Small photoelectric sensors tell a robot's roller deck where its load is. Three look up between the rollers and one looks across the deck's mouth. One bracket should hold any of them.

- Sensor: 12 mm thick, 22 mm wide, 32 mm high, fixed through its thickness by two M3 × 16 screws, 20 mm apart; the upper one is 6 mm below its top.
- The sensor's top must be 42 mm above the surface that the bracket stands on.
- One M5 screw from above holds the bracket, 22 mm from the sensor's mounting face, on the sensor's side.
- Between the rollers there are 15 mm to each side of the sensor's middle. Their undersides are at least 24 mm above the surface that the bracket stands on, and the bracket is screwed down before they lie over it.
- There is no access for a nut behind the sensor.
- Knocks from hands during service; no other load.
- 1,200 a year, indoors.

An L folded from 3 mm steel does the job: a foot for the M5 screw and an upright for the sensor. With no room for nuts, the upright itself is tapped M3. Three millimetres give six turns of thread, and the 16 mm screws pass through the 12 mm sensor and all of it.

The threads are 36 and 16 mm up, which puts the sensor's top at 42 mm, level with the upright's. The sensor's underside is then 10 mm above the surface, clear of the bend.

The foot runs under the sensor and beyond it. Its 5.5 mm hole is 22 mm from the mounting face, so a key reaches the screw past the 12 mm sensor. The upright's back is 9 mm from the sensor's middle, inside the 15 mm between the rollers. The foot reaches 26 mm to the other side, and lies with its screw's head under the roller there.

The bracket is 22 mm wide, like the sensor. It is laser cut, folded, tapped, tumbled and zinc plated.

The model, in build123d:

```python
"""Eye bracket. x = 0 is the face that the sensor lies on."""

from build123d import *

SHEET = 3
EYE_HIGH = 42
EYE_SCREWS = 20
EYE_FOOT = 22
Z = Vector(0, 0, 1)
CUT = Mode.SUBTRACT


def rods(d, start, end, points=((0, 0),), plane=Plane.XY, mode=Mode.ADD):
    """Cylinders square to a plane, from start to end along its normal."""
    with Locations(*[plane.location * Pos(*p, (start + end) / 2) for p in points]):
        Cylinder(d / 2, abs(end - start), mode=mode)


def holes(d, start, end, points=((0, 0),), plane=Plane.XY):
    rods(d, start, end, points, plane, CUT)


def folded(line, t, start, end, plane):
    """Sheet of thickness t to the left of a line of corners, bent to an inside radius of t."""
    points = [Vector(*p) for p in line]
    ways = [(b - a).normalized() for a, b in zip(points, points[1:])]
    pairs = list(zip([ways[0], *ways], [*ways, ways[-1]]))
    other = [p + Z.cross(a + b) * t / (1 + a.dot(b)) for p, (a, b) in zip(points, pairs)]
    with BuildSketch(plane.offset(start)) as section:
        Polygon(*points, *reversed(other), align=None)
        for near, far, (a, b) in list(zip(points, other, pairs))[1:-1]:
            for corner, outside in ((near, a.cross(b).Z > 0), (far, a.cross(b).Z < 0)):
                fillet(section.vertices().sort_by_distance(corner)[0], 2 * t if outside else t)
    extrude(section.sketch, end - start, dir=plane.z_dir)


SIDE = Plane.XZ  # its normal is -Y
EYE_THREADS = [(0, EYE_HIGH - 6 - k * EYE_SCREWS) for k in (0, 1)]

with BuildPart() as p:
    folded([(-EYE_FOOT - 10, 0), (SHEET, 0), (SHEET, EYE_HIGH)], SHEET, -11, 11, SIDE)
    holes(5.5, 0, SHEET, [(-EYE_FOOT, 0)])
    holes(3, 0, SHEET, EYE_THREADS, Plane.YZ)

result = p.part
```
